- Job: closes the gear side of a robot joint's drive, and carries the motor's rotor bearings and a holding brake.
- Datum: joint axis, z = 0 at the seat of the toothed gear ring.
- Gear ring: 85 mm across, top at z = 10, in an 85 mm housing bore. Twelve M4 x 20 screws on a 75 mm circle clamp plate and ring to the housing, against 120 N m from the motor and 275 N m when a runaway joint hits its stop.
- Below: a flexing cup, 63 mm across, ends at z = 10. A turning hub, 25.1 mm across, ends at z = 15.2.
- Rotor: two ball bearings, 12 x 21 x 5 mm, from z = 17.2 up, held both ways. The motor's air gap is 0.6 mm. Its stator sits in a cover whose 85.05 mm bore centres on this plate from z = 13 up.
- Brake: 64 mm across, bore 36 mm, seat at z = 14.5, three M3 threads on 57 mm. Above z = 21 its hub turns with a 29 mm bore.
- Screw heads may not stand above z = 16.5.
- Sixteen a year.

The 0.6 mm air gap decides how this plate is made. The 85 mm pilot, the 21 mm bearing seat and its ring groove must share one axis, so they are turned in one chucking from 6061 bar. The brake's seat is turned with them.

The bearings rest on a 19 mm shoulder. A spiral ring in a 22 mm groove retains them, with 0.4 mm left for a shim. The boss round them is 28 mm across, which clears the brake's turning hub by 0.5 mm all round.

Underneath, a 67 mm relief up to z = 11.5 frees the flexing cup, and a 28.1 mm pocket clears the turning hub. That leaves a 3 mm web under the brake, enough to sink its M3 heads flush from below.

The M4 heads sit in counterbores 4 mm deep, flush at z = 16.5, with 2.5 mm of plate beneath. At 275 N m each screw's share is 275 / (12 × 0.0375) = 611 N, carried by friction. Screws of class 10.9, drawn to 5.5 kN on clean, dry faces, hold 0.15 × 5500 = 825 N each; class 8.8, at about 3.9 kN, would hold only 590 N and won't do.

The model, in FreeCAD:

```python
"""Motor plate."""

import math

import FreeCAD as App
import Part
from FreeCAD import Vector

CLEAR = {2.5: 2.9, 3: 3.4, 4: 4.5, 5: 5.5, 6: 6.6, 8: 9}  # clearance holes, ISO 273
SUNK, SINK_D = 2.24, 7.5  # head of ISO 10642, in diameters; counterbore for ISO 4762 M4
FIT = 0.02
EDGE = 0.5  # lead-in chamfers
SPLINE_D = 85
SPLINE_W = 10
SPLINE_PCD = 75
SPLINE_N = 12
WAVE_HUB = 25.1
Z_WAVE = 15.2
CUP_ROOM = 66
Z_PLATE, Z_PLATE_SEAT, PLATE_STEP, PLATE_BOSS = 16.5, 12.5, (36, 20), (28, 30.3)
PLATE_RELIEF = (CUP_ROOM + 1, SPLINE_W + 1.5)  # over the flexspline
Z_BRAKE = 14.5
BRAKE_PCD = 57
BRAKE_N = 3
BRAKE_SEAT = 64.8
BRAKE_PLAY = 0.15
BALL_D = 21
BALL_W = 5
Z_BALLS = 17.2
BALL_SHOULDER = 19
Z_BALLS_TOP, BALL_SHIM = Z_BALLS + 2 * BALL_W, (18, 0.4)  # the shim is chosen at assembly, and leaves the outer rings less than 0.05 of float
Z_CIRCLIP = Z_BALLS_TOP + BALL_SHIM[1]
CIRCLIP_GROOVE = (22, 1.1)
CIRCLIP_T = 1
Z_GROOVE = (Z_CIRCLIP + CIRCLIP_T - CIRCLIP_GROOVE[1], Z_CIRCLIP + CIRCLIP_T)


def polar(radius, count, start=0):
    """Points evenly spaced on a circle, from the angle start."""
    angles = [math.radians(start + i * 360 / count) for i in range(count)]
    return [Vector(radius * math.cos(a), radius * math.sin(a), 0) for a in angles]


SPLINE_HOLES = polar(SPLINE_PCD / 2, SPLINE_N)
BRAKE_HOLES = polar(BRAKE_PCD / 2, BRAKE_N, 90)


def half_section(*corners):
    """Half the section of a turned piece, from corners (diameter, z) or (diameter, z, chamfer)."""
    points = []
    for i, (d, z, *size) in enumerate(corners):
        corner = Vector(d / 2, 0, z)
        if not size:
            points.append(corner)
            continue
        for near in (corners[i - 1], corners[(i + 1) % len(corners)]):
            along = Vector(near[0] / 2, 0, near[1]) - corner
            points.append(corner + along * (size[0] / along.Length))
    return Part.Face(Part.makePolygon(points + [points[0]]))


cup_room, hub_room, pilot = PLATE_RELIEF, (WAVE_HUB + 3, Z_WAVE + 0.8), PLATE_STEP[0] - BRAKE_PLAY
groove_foot, groove_top = Z_GROOVE
plate = half_section(
    (cup_room[0], SPLINE_W), (SPLINE_D - FIT, SPLINE_W, EDGE), (SPLINE_D - FIT, Z_PLATE, EDGE), (BRAKE_SEAT, Z_PLATE), (BRAKE_SEAT, Z_BRAKE),
    (pilot, Z_BRAKE), (pilot, PLATE_STEP[1], EDGE),
    (PLATE_BOSS[0], PLATE_STEP[1]), (*PLATE_BOSS, EDGE), (BALL_D, PLATE_BOSS[1], 0.3), (BALL_D, groove_top), (CIRCLIP_GROOVE[0], groove_top),
    (CIRCLIP_GROOVE[0], groove_foot), (BALL_D, groove_foot), (BALL_D, Z_BALLS), (BALL_SHOULDER, Z_BALLS), (BALL_SHOULDER, hub_room[1]), hub_room,
    (hub_room[0], cup_room[1]), cup_room).revolve(Vector(0, 0, 0), Vector(0, 0, 1), 360)

cuts = []
for hole in SPLINE_HOLES:
    cuts.append(Part.makeCylinder(CLEAR[4] / 2, Z_PLATE - SPLINE_W + 1, hole + Vector(0, 0, SPLINE_W - 1)))
    cuts.append(Part.makeCylinder(SINK_D / 2, Z_PLATE - Z_PLATE_SEAT + 1, hole + Vector(0, 0, Z_PLATE_SEAT)))

sink_r, hole_r = 3 * SUNK / 2, CLEAR[3] / 2
sink_h = sink_r - hole_r  # 90 degree countersink
for hole in BRAKE_HOLES:
    foot = hole + Vector(0, 0, cup_room[1])
    cuts.append(Part.makeCone(sink_r, hole_r, sink_h, foot))
    cuts.append(Part.makeCylinder(hole_r, Z_BRAKE - cup_room[1] - sink_h + 1, foot + Vector(0, 0, sink_h)))

result = plate.cut(cuts).removeSplitter()
Part.show(result)
```
